A laser scanner, 103 mm in diameter, stands on a robot's trunk and must look out all round, yet the head has to be carried above it. Three of these supports, 120° apart, bridge the scanner. Measure radii from its axis and heights from the seat on the trunk. The seat is the end of a boss 11 mm in diameter, with an M4 thread at radius 78. Above, a cap 110 mm in diameter and 26 mm deep carries the neck; its top is at height 81, has M3 threads at radius 47 and ends in a chamfer of 1.5 mm. Head and neck weigh about 4 kg, taken at 2 g, and tilt the cap with up to 4 N m. The most loaded support then bears about 85 N. Six are needed each year.

Every millimetre of width hides part of the scanner's view, so the strut is as narrow as its foot screw allows. At 8 mm wide it leaves 1.75 mm beside the 4.5 mm hole, and hides about 8° seen from the scanner's axis.

It is one bent-looking strip, 3.5 mm thick: a foot on the trunk, a leg that leans inward, a straight part 1 mm outside the cap and a tab over the cap's top. Milling this side view from 7075-T6 plate keeps the strong temper, which tight bends would strain.

The load enters at the upper screw, 31 mm inside the foot's. If the foot took all the bending, it would be weakest across its screw hole, which leaves 3.5 mm of the width: 85 N × 31 mm over 3.5 × 3.5² / 6 = 7.15 mm³ would give 369 MPa, still below the 460 MPa or so at which this alloy yields. Rounded inner corners spread the stress. The one under the tab has a radius of only 2 mm, so that it starts 54 mm from the axis, while the cap's top is flat out to 53.5 mm. With 3.2 mm, as at the foot, it would start at 52.8 mm, and the tab would ride about 0.08 mm up on the cap's edge. The cap hangs below the tab, so the head's weight pulls on the M3 screw: 85 N over 5 mm² is only 17 MPa.

The model, in build123d:

```python
"""Neck strut. Slim, so that it hides little from the scanner. The origin is under its foot's screw, and x points outward."""

import math
from types import SimpleNamespace as Sizes
from build123d import *

METRIC = {2: (0.4, 2.4, 3.8, 1.5), 2.5: (0.45, 2.9, 4.5, 2), 3: (0.5, 3.4, 5.5, 2.5), 4: (0.7, 4.5, 7, 3),
          5: (0.8, 5.5, 8.5, 4), 6: (1, 6.6, 10, 5), 8: (1.25, 9, 13, 6), 10: (1.5, 11, 16, 8)}
SUB = Mode.SUBTRACT
Y = Vector(0, 1, 0)


def outline(*corners):
    """A face through corners (u, v) or (u, v, radius)."""
    bends = []
    for k, (u, v, *r) in enumerate(corners):
        p = Vector(u, v)
        a, b = ((Vector(*corners[(k + step) % len(corners)][:2]) - p).normalized() for step in (-1, 1))
        half, r = math.radians(a.get_angle(b)) / 2, r[0] if r else 0
        bends.append((p + a * (r / math.tan(half)), p + (a + b).normalized() * (r / math.sin(half) - r), p + b * (r / math.tan(half))) if r else (p, p, p))
    edges = []
    for (a, m, b), following in zip(bends, bends[1:] + bends[:1]):
        edges += [Edge.make_three_point_arc(a, m, b)] if (a - b).length > 1e-6 else []
        edges += [Edge.make_line(b, following[0])] if (following[0] - b).length > 1e-6 else []
    return Face(Wire(edges))


def slabs(plane, way, faces, spans, mode):
    """Extrudes each face of the plane over each span along way."""
    faces = faces if isinstance(faces, list) else [faces]
    add([Solid.extrude(Pos(way * a) * (plane * face), way * (b - a)) for face in faces for a, b in spans], mode=mode)


def fore(faces, *spans, mode=Mode.ADD):
    """Extrudes a front view (x, z) along Y."""
    slabs(Plane.XZ, Y, faces, spans, mode)


def rod(d, z0, z1):
    return Solid.make_cylinder(d / 2, z1 - z0, Plane((0, 0, z0)))


CUTS = []  # the machined features of the pieces built so far, in their order


def machined(part, kind, places, tool, **sizes):
    CUTS.append(Sizes(before=part.part, kind=kind, places=places, **sizes))
    add([place * tool for place in places], mode=SUB)


def drill_bit(*steps):
    """The room that drills leave: steps (diameter, z) from the top down, and a point of 140 degrees."""
    (d, z), (_, top) = steps[-1], steps[0]
    corners = [(0, 0, top), *((d / 2, 0, z) for d, z in steps), (0, 0, z - d / 2 * math.tan(math.radians(20)))]
    return Solid.revolve(Face(Wire.make_polygon(corners)), 360, Axis.Z)


def drill(part, places, d, depth, flat=False):
    machined(part, "drill", places, rod(d, -depth, 0.5) if flat else drill_bit((d, 0.5), (d, -depth)), d=d, depth=depth, flat=flat)


def clearance(part, places, size, depth):
    drill(part, places, METRIC[size][1], depth + 0.5)


STRUT_R = 78
STRUT_DROP = 2
CAP_HEIGHT, NECK_CAP, STRUT_T, STRUT_WIDTH, STRUT_PCD = 79, (110, 26, 4), 3.5, 8, 94  # the scanner's cap: its top above the scanner's seat, which lies STRUT_DROP above the strut's; its diameter, depth and roof

t, top, rim, tab = STRUT_T, CAP_HEIGHT + STRUT_DROP, NECK_CAP[0] / 2 + 1 - STRUT_R, STRUT_PCD / 2 - STRUT_R
knee = top - NECK_CAP[1]
with BuildPart() as strut:
    fore(outline((5, 0), (5, t), (-7, t, 3.2), (rim + t, knee, 60), (rim + t, top + t, 5), (tab - 4, top + t), (tab - 4, top), (rim, top, 2), (rim, knee, 60 + t), (-6.5 - t, 0, 3)),
         (-STRUT_WIDTH / 2, STRUT_WIDTH / 2))  # the small corner under the tab clears the cap's edge
    clearance(strut, [Pos(Z=t)], 4, t)
    clearance(strut, [Pos(tab, 0, top + t)], 3, t)

result = strut.part
```
